- One half of a powered hinge between two drone links; it swings from straight to a 120° bend.
- Datum: hinge axis is z, x runs along this half's tube, z = 0 on the tube's axis.
- Tube: 25 mm carbon, ends at x = 33, with a notch 2.05 mm wide and 3.5 mm deep on top to set its angle. It must be removable.
- Other half: a 22 mm barrel with bearings, z = -24.4 to 10.1, slid in from the +y side. At full bend its stop meets this half's +y side, 15 mm from the tube's axis.
- Gear on top at z = 16: 10.98 mm spigot, three M3 screws and a 4 mm dowel on a 21 mm circle. From x toward y, the screws are at 60°, 180° and 300° and the dowel at 120°.
- Below the barrel: a sliding bush, 10.98 mm across and 6.5 mm long.
- Loads: 21 N m bending the hinge pin in a hard landing, 13.2 N m from the gear, 12 N m on the stop.
- Six a year, indoors.

The bending moment, the gear and the stop all load this piece, and both ears must stay in line. It is milled from 6061-T6 bar, and both 11 mm ear bores are reamed in one pass.

The ears are 5 mm thick and 41 mm apart between middles, so 21 N m puts 512 N on each, about 10 MPa in the bore. The gear's 13.2 N m at 10.5 mm radius is 1.26 kN. If the dowel took it all, the ear would see under 80 MPa.

The gap is 36 mm high for a 34.5 mm stack. With lead-ins on the entry side, the barrel slides in freely, and the gear's spigot and the bush take up the rest.

The socket holds 27 mm of tube. A slit below it is closed by two M4 screws, and a cross slit frees the ring from the stiff root so that it can close. A 2 mm dowel hole at x = 35 lines up with the tube's notch. The sides are flat at 15 mm for the stop. An 18 mm window through both ears and a 14 mm core take out weight.

The model, in OpenSCAD:

```openscad
// Hinge fork. The upper ear carries the gear, called the sector here, the lower one a sliding bush. The other half is the knuckle.

$fn = 96;
eps = 0.01;

LINK = 550;                                 // hinge axis to hinge axis
CORNER = LINK / 2;
TUBE_END = 242;                             // a tube's end in a hinge
LEAD_IN = 0.4;
BEARING_FLANGE = 1.1;
BARREL_HALF = 16;
HINGE_Z = -7;
EAR = 5;
EAR_PLAY = 0.9;
EAR_BORE = 11;
STACK_HALF = BARREL_HALF + BEARING_FLANGE;
EAR_IN = STACK_HALF + EAR_PLAY;
FORK_TOP = HINGE_Z + EAR_IN + EAR;
FORK_BOTTOM = HINGE_Z - EAR_IN - EAR;
BARREL_BOTTOM = HINGE_Z - BARREL_HALF;
SOCKET_D = 30;
SOCKET_BORE = 25.1;
SOCKET_LUG = 14;
ROOT_FROM = 31;
ROOT_TO = 37;
SOCKET_FLOOR = CORNER - TUBE_END;
SOCKET_END = 60;
SOCKET_SLIT = 3;
CROSS_SLIT_X = 38;
CROSS_SLIT = 1.5;
CROSS_SLIT_Z = -4;
SOCKET_SCREWS = [44.5, 54.5];
SOCKET_SCREW_Z = -17;
SOCKET_SEAT = 5;
KEY_PIN = 2;
KEY_PIN_X = 35;
M4_THREAD = 4;
M4_CLEAR = 4.5;
M4_HEAD = 8;
CORE_BORE = 14;
WINDOW_X = 21;
WINDOW_D = 18;
GAP_ROUND = 5.5;
SECTOR_CIRCLE = 21;
SECTOR_SCREWS = 3;
SECTOR_SCREW_D = 3;
SECTOR_DOWEL = 4;
SECTOR_DOWEL_ANGLE = 120;


// A lead-in chamfer on a bore that starts at the origin and runs along +z.
module mouth(d, size = LEAD_IN) {
    translate([0, 0, -eps])
        cylinder(h = size + eps, r1 = d / 2 + size + eps, r2 = d / 2);
}

// The outline from a circle at the origin along its tangents to a flat of some width at x = reach.
module tapered(radius, reach, width) {
    hull() {
        circle(radius);
        polygon([[0, 0], [reach, -width / 2], [reach, width / 2]]);
    }
}

// The outside of the socket: a ring with a lug below it.
module socket_body() {
    translate([ROOT_TO - eps, 0, 0])
        rotate([0, 90, 0])
            linear_extrude(SOCKET_END - ROOT_TO + eps)
                tapered(SOCKET_D / 2, -BARREL_BOTTOM, SOCKET_LUG);
}

// The bores, slits and screws that clamp a hinge half on its tube, with the hole of the dowel that clocks it.
module socket_cuts() {
    translate([SOCKET_FLOOR, 0, 0])
        rotate([0, 90, 0]) cylinder(h = SOCKET_END, d = SOCKET_BORE);
    translate([SOCKET_END, 0, 0])
        rotate([0, -90, 0]) mouth(SOCKET_BORE);
    translate([WINDOW_X, 0, 0])
        rotate([0, 90, 0]) cylinder(h = SOCKET_END, d = CORE_BORE);
    translate([KEY_PIN_X, 0, 0])
        cylinder(h = SOCKET_D, d = KEY_PIN);

    translate([CROSS_SLIT_X, -SOCKET_D / 2, BARREL_BOTTOM - eps])
        cube([CROSS_SLIT, SOCKET_D, CROSS_SLIT_Z - BARREL_BOTTOM + eps]);
    translate([CROSS_SLIT_X, -SOCKET_SLIT / 2, BARREL_BOTTOM - eps])
        cube([SOCKET_END - CROSS_SLIT_X + eps, SOCKET_SLIT, -BARREL_BOTTOM + eps]);

    for (x = SOCKET_SCREWS)
        translate([x, 0, SOCKET_SCREW_Z]) {
            translate([0, SOCKET_SEAT, 0])
                rotate([-90, 0, 0]) cylinder(h = SOCKET_D, d = M4_HEAD);
            rotate([-90, 0, 0]) cylinder(h = SOCKET_D, d = M4_CLEAR);
            rotate([90, 0, 0]) cylinder(h = SOCKET_D, d = M4_THREAD);
        }
}

// A slice of the gap between the ears, from some y towards -y.
module fork_gap(y, length, wider = 0) {
    translate([0, y, HINGE_Z])
        rotate([90, 0, 0])
            linear_extrude(length)
                offset(r = GAP_ROUND + wider)
                    square([2 * (ROOT_FROM - GAP_ROUND), 2 * (EAR_IN - GAP_ROUND)], center = true);
}

// A hole through the upper ear, on the sector's circle.
module sector_hole(angle, d) {
    rotate([0, 0, angle])
        translate([SECTOR_CIRCLE / 2, 0, FORK_TOP - EAR - eps])
            cylinder(h = EAR + 2 * eps, d = d);
}


difference() {
    union() {
        translate([0, 0, FORK_BOTTOM])
            linear_extrude(FORK_TOP - FORK_BOTTOM)
                tapered(SOCKET_D / 2, ROOT_TO, SOCKET_D);
        socket_body();
    }

    // The gap, with a lead-in on the side on which the knuckle comes in.
    fork_gap(SOCKET_D / 2 + eps, SOCKET_D + 2 * eps);
    hull() {
        fork_gap(SOCKET_D / 2 + eps, eps, LEAD_IN);
        fork_gap(SOCKET_D / 2 - LEAD_IN + eps, eps);
    }

    socket_cuts();

    translate([0, 0, FORK_BOTTOM - eps])
        cylinder(h = FORK_TOP - FORK_BOTTOM + 2 * eps, d = EAR_BORE);
    translate([0, 0, FORK_TOP])
        rotate([180, 0, 0]) mouth(EAR_BORE);
    translate([0, 0, FORK_BOTTOM])
        mouth(EAR_BORE);
    translate([WINDOW_X, 0, FORK_BOTTOM - eps])
        cylinder(h = FORK_TOP - FORK_BOTTOM + 2 * eps, d = WINDOW_D);

    for (k = [0 : SECTOR_SCREWS - 1])
        sector_hole(60 + 360 * k / SECTOR_SCREWS, SECTOR_SCREW_D);
    sector_hole(SECTOR_DOWEL_ANGLE, SECTOR_DOWEL);
}
```
